- Keeps a toy car's axle from sliding sideways, and holds the wheel away from the body.
- Datum: the car's middle plane, measured outward along the axle.
- Axle: 2 mm steel wire, turning together with this part.
- Plywood side plate: outer face at 30 mm, with a 2.2 mm hole for the axle. The axle needs 1 mm of end play here.
- Wheel: its hub, about 4.4 mm across, ends at 37.5 mm. It is pushed on afterwards and drives this part to its place.
- Thrust: up to the car's weight, 1.14 N, rubbing on the plywood.
- A child starts it on the axle with the fingers.
- Four per car, 80,000 a year.

The part fills the space from 31 to 37.5 mm, so it is 6.5 mm long. The wheel then sets its position and no gauge is needed.

A 6 mm flange, 1.2 mm thick, faces the side plate. It spreads the thrust on the wood well beyond the 2.2 mm hole. Behind it the body is only 4.2 mm across, close to the wheel's hub, which saves plastic and keeps the wall thin. One degree of draft lets it leave the mould.

PP slides well on wood and gives a little as it goes onto the axle. At 80,000 a year, injection moulding is the natural way to make it.

The bore has a lead-in, then a loose 2.05 mm guide that a child can start by hand. It grips only over the last 1.2 mm, at 1.95 mm. I estimate a push of 25 N, to be tested. If a ring comes out loose, the wheel still keeps it in place.

CAD program (build123d, mm):

```python
"""Retaining ring: z = 0 is the flange's face toward the side plate, 31 mm from the car's middle plane, and z points outward along the axle."""

from build123d import *

PLY = 2
PLATE_Y = 29
END_FLOAT = 1  # each way
PRESS_BORE, GUIDE_BORE, LEAD_IN = 1.95, 2.05, 0.3
RING_LAND = 1.2
RING_D, RING_FLANGE_D, RING_FLANGE_T = 4.2, 6, 1.2
RING_Y = PLATE_Y + PLY / 2 + END_FLOAT
DRAFT = 1
WHEEL_Y = 37.5
RING_L = WHEEL_Y - RING_Y  # the wheel bottoms on the axle's end, and so pushes its ring into place
BOTTOM = (Align.CENTER, Align.CENTER, Align.MIN)


def push_on_bore(length, land):
    """The bore for a 2 mm shaft: a lead-in, a loose guide, and at the far end a land that is 0.05 tight."""
    guide, tight = GUIDE_BORE / 2, PRESS_BORE / 2
    with BuildPart(mode=Mode.PRIVATE) as bore:
        with BuildSketch(Plane.XZ):
            Polygon((0, 0), (guide + LEAD_IN, 0), (guide, LEAD_IN), (guide, length - land - LEAD_IN), (tight, length - land), (tight, length),
                    (0, length), align=None)
        revolve(axis=Axis.Z)
    return bore.part


with BuildPart() as ring:
    Cylinder(RING_FLANGE_D / 2, RING_FLANGE_T, align=BOTTOM)
    with BuildSketch(Plane.XY.offset(RING_FLANGE_T)):
        Circle(RING_D / 2)
    extrude(amount=RING_L - RING_FLANGE_T, taper=DRAFT)
    add(push_on_bore(RING_L, RING_LAND), mode=Mode.SUBTRACT)

result = ring.part
```
